This part is the upper carriage of a coil winder's traverse slide. It runs on four rail blocks and carries the lifting head at its front.

Datum: middle of the rear face of the upright lift plate, which is fixed to the part's front; y to the rear.
- Rail blocks below, tops level: centres at x ±150, y 183 and 395; M5 threads 36 mm apart along y, 32 mm across.
- Ball nut housing below: centre at x 0, y 289; M6 threads 20 mm along, 46 mm across; same level.
- Grease distributor below: M5 threads at x -72 and -104, y 409.
- Two upright side plates, 16 mm thick, with inner faces at x ±184.
- A 60 mm square motor hangs down through the part at y 52; its plugs stay above.

Loads: 700 N from the ball nut; 30 kg centred at y -50; 60 N of wire pull at y -140. 150 a year.

Everything below is at one level and everything above stands on edges, so a flat plate fits: 368 x 429 x 16 mm in 6061, machined on a vacuum table.

The front overhangs the first blocks by 183 mm. Weight and wires act still further out, with 294 x 0.233 + 60 x 0.323 = 88 N m about them; on a 368 x 16 mm section that is 6 N/mm², before the side plates help. Strength is no issue.

The screws set the thickness. Sixteen millimetres sinks the M5 heads by 6 with 10 left to clamp, and leaves 5 mm on either side of the M6 threads in the edges. Two of these in front take the lift plate and three on each side the side plates.

A well 96 mm wide and 94 mm deep, open to the front, lets the motor hang through with 18 mm on either side. Pairs of 6 mm holes take cable ties for hoses, motor cables and grease lines.

The part in CadQuery (millimetres):

```python
"""Ram."""

import cadquery as cq


def pm(half, centre=0):
    return (centre - half, centre + half)


def mid(span):
    return (span[0] + span[1]) / 2


def size(span):
    return span[1] - span[0]


def row(count, pitch, centre=0):
    return [centre + (k - (count - 1) / 2) * pitch for k in range(count)]


def around(centres, half):
    return [v for centre in centres for v in pm(half, centre)]


def grid(xs, ys):
    """Every point with one value from each axis."""
    return [(x, y) for x in xs for y in ys]


PITCH = {5: 0.8, 6: 1}
CLEARANCE = {5: 5.5, 6: 6.6}
COUNTERBORE = {5: 10, 6: 11}
RAIL_20_BOLTS = (36, 32)  # along, across
DECK_Z = (970, 990)
SLIDE_CENTRE = 640
SLIDE_GAP = 55
SLIDE_PLATE_T = 16
SLIDE_RAIL_YS = pm(150)
SLIDE_BLOCK_XS = pm(106)
DISTRIBUTOR_X = (105, 135)
DISTRIBUTOR_Y = (58, 118)
GREASE_TIES = grid([-32], (40, -40))
SADDLE_Z = (DECK_Z[1] + SLIDE_GAP, DECK_Z[1] + SLIDE_GAP + SLIDE_PLATE_T)
RAM_SET_BACK, RAM_X, RAM_Y, MOTOR_WELL_X = 45, pm(184), (396, 825), pm(48)
RAM_Z = (SADDLE_Z[1] + SLIDE_GAP, SADDLE_Z[1] + SLIDE_GAP + SLIDE_PLATE_T)
RAM_CHEEK_X = (RAM_X[1], 200)
SHELF_Y = (RAM_Y[0], 490)
SLIDE_BLOCK_SCREWS = grid(around(SLIDE_BLOCK_XS, RAIL_20_BOLTS[0] / 2), around(SLIDE_RAIL_YS, RAIL_20_BOLTS[1] / 2))
NUT_HOUSING_SCREWS = grid(pm(10), pm(23))
DISTRIBUTOR_SCREWS = grid([mid(DISTRIBUTOR_X)], pm(16, mid(DISTRIBUTOR_Y)))
BACK_PLATE_Y = (380, RAM_Y[0])
RAM_CHEEK_SCREW_YS = row(3, 170, mid(RAM_Y))
RAM_HOSE_TIES = ((120, 430), (160, 735))
RAM_CABLE_TIE = (100, 735)


def threaded_holes(body, plane, points, d, length, grip):
    """Thread two pitches past the tip, and the tap drill two pitches further."""
    tapped_to = length - grip + 2 * PITCH[d]
    return (
        body.copyWorkplane(cq.Workplane(plane))
        .pushPoints(points)
        .cboreHole(d - PITCH[d], d, tapped_to, depth=tapped_to + 2 * PITCH[d])
    )


plate = cq.Workplane("XY", origin=(mid(RAM_X), mid(RAM_Y), RAM_Z[0])).box(
    size(RAM_X), size(RAM_Y), size(RAM_Z), centered=(True, True, False)
)

# the lift motor hangs through it
well_y = (BACK_PLATE_Y[0], SHELF_Y[1])
motor_well = (
    cq.Workplane("XY", origin=(mid(MOTOR_WELL_X), mid(well_y), RAM_Z[0]))
    .rect(size(MOTOR_WELL_X), size(well_y))
    .extrude(size(RAM_Z))
    .edges("|Z")
    .fillet(10)
)
plate = plate.cut(motor_well)

# two holes for a cable tie at each place
ties = [RAM_CABLE_TIE] + [(side * x, y) for side in (-1, 1) for x, y in RAM_HOSE_TIES]
plate = (
    plate.copyWorkplane(cq.Workplane("XY", origin=(0, 0, RAM_Z[1])))
    .pushPoints([(x + across, y) for x, y in ties for across in pm(9)])
    .hole(6)
)

# what the plate has for the slide that it rides on
carriage = cq.Plane(origin=(0, SLIDE_CENTRE + RAM_SET_BACK, RAM_Z[1]), xDir=(0, 1, 0), normal=(0, 0, 1))
plate = (
    plate.copyWorkplane(cq.Workplane(carriage))
    .pushPoints(SLIDE_BLOCK_SCREWS + DISTRIBUTOR_SCREWS)
    .cboreHole(CLEARANCE[5], COUNTERBORE[5], 6)
    .pushPoints(NUT_HOUSING_SCREWS)
    .cboreHole(CLEARANCE[6], COUNTERBORE[6], 7)
    .pushPoints([(x + across, y) for x, y in GREASE_TIES for across in pm(8)])
    .hole(6)
)

# threads for the back plate and the cheeks
front = cq.Plane(origin=(0, RAM_Y[0], mid(RAM_Z)), xDir=(1, 0, 0), normal=(0, -1, 0))
right = cq.Plane(origin=(RAM_X[1], 0, mid(RAM_Z)), xDir=(0, 1, 0), normal=(1, 0, 0))
left = cq.Plane(origin=(RAM_X[0], 0, mid(RAM_Z)), xDir=(0, 1, 0), normal=(-1, 0, 0))
plate = threaded_holes(plate, front, [(x, 0) for x in pm(110)], 6, 25, 9)
for side in (right, left):
    plate = threaded_holes(plate, side, [(y, 0) for y in RAM_CHEEK_SCREW_YS], 6, 30, size(RAM_CHEEK_X))

# the origin lies in the middle of the underside
result = plate.translate((-mid(RAM_X), -mid(RAM_Y), -RAM_Z[0]))
```
